Glass sheets up to 2500 mm long and 125 kg are pushed by hand against a straight edge on the left of a work table, with perhaps 200 N. This piece is that edge. The table's top is 2300 mm long, and the glass edge must lie 62 mm in from its left side. Cross rails that can hold the piece lie 15, 785, 1615 and 2285 mm from the table's front. All fittings on the table use M6 nuts in 8 mm slots. A second edge, 30 mm high, butts against this one at the front to form the corner. A lens passes over the table no lower than 114 mm above its top. The workshop makes 60 machines a year, with one such edge in each.

The table's fittings already suit a slotted profile, so I use the stock 30 x 30 mm section in 6063-T6. Its height matches the edge that butts against it, so the corner closes flush, and the lens still passes 84 mm above it.

With its inner face on the glass line, 32 mm of table remains outside. That takes a small angle bracket at each of the four cross rails, clear of the glass. The slots run the full length, so the brackets can slide to meet the rails and the profile needs no drilling.

It is sawn to 2296 mm. With a 4 mm cap on one open end it matches the table's 2300 mm. A full sheet reaches past its end, but 2.3 m of contact is enough to square it. The profile is anodised, so it doesn't rub off on the glass.

The model, in FreeCAD:

```python
"""Side fence. Its length runs along z, centred on the origin; z = -1148 is the front end, which takes the cap and lies 4 mm behind the table's front."""

import FreeCAD as App
import Part
from FreeCAD import Vector


def size(span):
    return span[1] - span[0]


PROFILE, SLOT, SLOT_LIP, SLOT_WIDE, SLOT_DEEP, CORE = 30, 8.2, 2.2, 16.5, 8.9, 6.8
TABLE_Y = (400, 2670)
length = size(TABLE_Y) + PROFILE - 4

half = PROFILE / 2
side = [(SLOT / 2, 0), (SLOT / 2, -SLOT_LIP), (SLOT_WIDE / 2, -SLOT_LIP), (SLOT_WIDE / 2, -4.5), (SLOT_WIDE / 2 - SLOT_DEEP + 4.5, -SLOT_DEEP)]

bar = Part.makeBox(PROFILE, PROFILE, length, Vector(-half, -half, -length / 2))
bar = bar.makeFillet(2, [e for e in bar.Edges if abs(e.CenterOfMass.z) < 0.01])

outline = side[::-1] + [(-x, y) for x, y in side]
points = [Vector(x, half + y, -length / 2) for x, y in outline]
slot = Part.Face(Part.makePolygon(points + points[:1])).extrude(Vector(0, 0, length))
slots = [slot.rotated(Vector(0, 0, 0), Vector(0, 0, 1), angle) for angle in (0, 90, 180, 270)]
core = Part.makeCylinder(CORE / 2, length, Vector(0, 0, -length / 2))

result = bar.cut(slots + [core])
Part.show(result)
```
